- The lower half of an eye on a robot's forearm, in which a welding cable slides as the arm moves.
- Datum: centre of the eye, z along the cable, x away from the arm.
- Cable: rubber, Ø24. It bends at both ends of the eye and must not be chafed.
- Support: a round post, Ø21.5, with its end face at x = −26 and its axis at z = −8. It has an M5 thread 11.5 deep.
- Upper half: meets this one at x = 0. Two 2.9 mm tapping screws at y = ±20 reach 7 mm into this half. The cable is laid in before it closes.
- Load: weight and drag of the cable, taken as 50 N in any direction.
- Spatter and dust.
- 300 a year, with no money for a mould.

Flared mouths, a foot and a sunk screw in one small piece would need a costly mould. Printed in PA12 powder it needs none, and the nylon lets rubber slide.

- **Bore:** Ø29, so the cable has 2.5 mm all round. Over the last 6 mm at each end it opens to Ø34, a slope of about 23° on which a bent cable can lie.
- **Body:** Ø50 and 32 mm long, with 6 mm roundings outside.
- **Foot:** a Ø24 boss on the post. The M5 goes in from the bore and bears on 5.5 mm of nylon. Its head lies just below the bore, clear of the cable. The boss stands 4 mm out past the mouth at z = −16, so it is only 6 mm high: its top lies at x = −20, 1.3 mm clear of a cable that lies on the slope. At 9 mm high, its sharp top rim would be 1.7 mm in the way and chafe the cable.
- **Joint:** two pilot holes, Ø2.3 and 9 mm deep, take the tapping screws with 2 mm to spare.

A fin 6 mm thick runs back beside the post.

The part in CadQuery (millimetres):

```python
"""Guide eye. Half of the bell-mouthed eye that the welding cable slides in."""

import cadquery as cq

CLEAR = {2: 2.4, 2.5: 2.9, 3: 3.4, 4: 4.5, 5: 5.5, 6: 6.6, 8: 9}
HEAD_SEAT = {2: 4.2, 2.5: 5, 3: 6, 4: 7.5, 5: 9.5, 6: 11, 8: 14}
TAPPING_PILOT = 2.3
GUIDE_POST_D = 22
EYE_D, EYE_BORE, EYE_WIDTH, EYE_FOOT, EYE_SHIFT, EYE_SCREWS = 50, 29, 32, 26, 8, 40
EYE_FIN, EYE_FIN_T = ((-21, 4), (-21, 12), (-43, 18), (-44, 15)), 6  # beside the post: outline, thickness

half = EYE_WIDTH / 2

eye = (
    cq.Workplane("XY", origin=(0, 0, -half))
    .circle(EYE_D / 2)
    .extrude(EYE_WIDTH)
    .edges("%CIRCLE")
    .fillet(6)
    .cut(cq.Workplane("XY").box(EYE_D, 2 * EYE_D, 2 * EYE_WIDTH, centered=(False, True, True)))
)

post_seat = (
    cq.Workplane("YZ", origin=(-EYE_FOOT, 0, -EYE_SHIFT))
    .circle(GUIDE_POST_D / 2 + 1)
    .extrude(6)  # low, so that a bent cable clears its rim
)

fin = (
    cq.Workplane("XZ", origin=(0, EYE_FIN_T / 2, 0))
    .polyline(EYE_FIN)
    .close()
    .extrude(EYE_FIN_T)
    .edges("|Y")
    .fillet(1)
)

bore = (
    cq.Workplane("XZ")
    .polyline([
        (0, -half),
        ((EYE_BORE + 5) / 2, -half),
        (EYE_BORE / 2, -half + 6),
        (EYE_BORE / 2, half - 6),
        ((EYE_BORE + 5) / 2, half),
        (0, half),
    ])
    .close()
    .revolve(360, (0, 0, 0), (0, 1, 0))
)

result = (
    eye.union(post_seat)
    .union(fin)
    .copyWorkplane(cq.Workplane("YZ"))
    .pushPoints([(0, -EYE_SHIFT)])
    .cboreHole(CLEAR[5] + 0.2, HEAD_SEAT[5], 20.5, depth=EYE_FOOT)
    .pushPoints([(s * EYE_SCREWS / 2, 0) for s in (-1, 1)])
    .hole(TAPPING_PILOT, depth=9)
    .cut(bore)
)
```
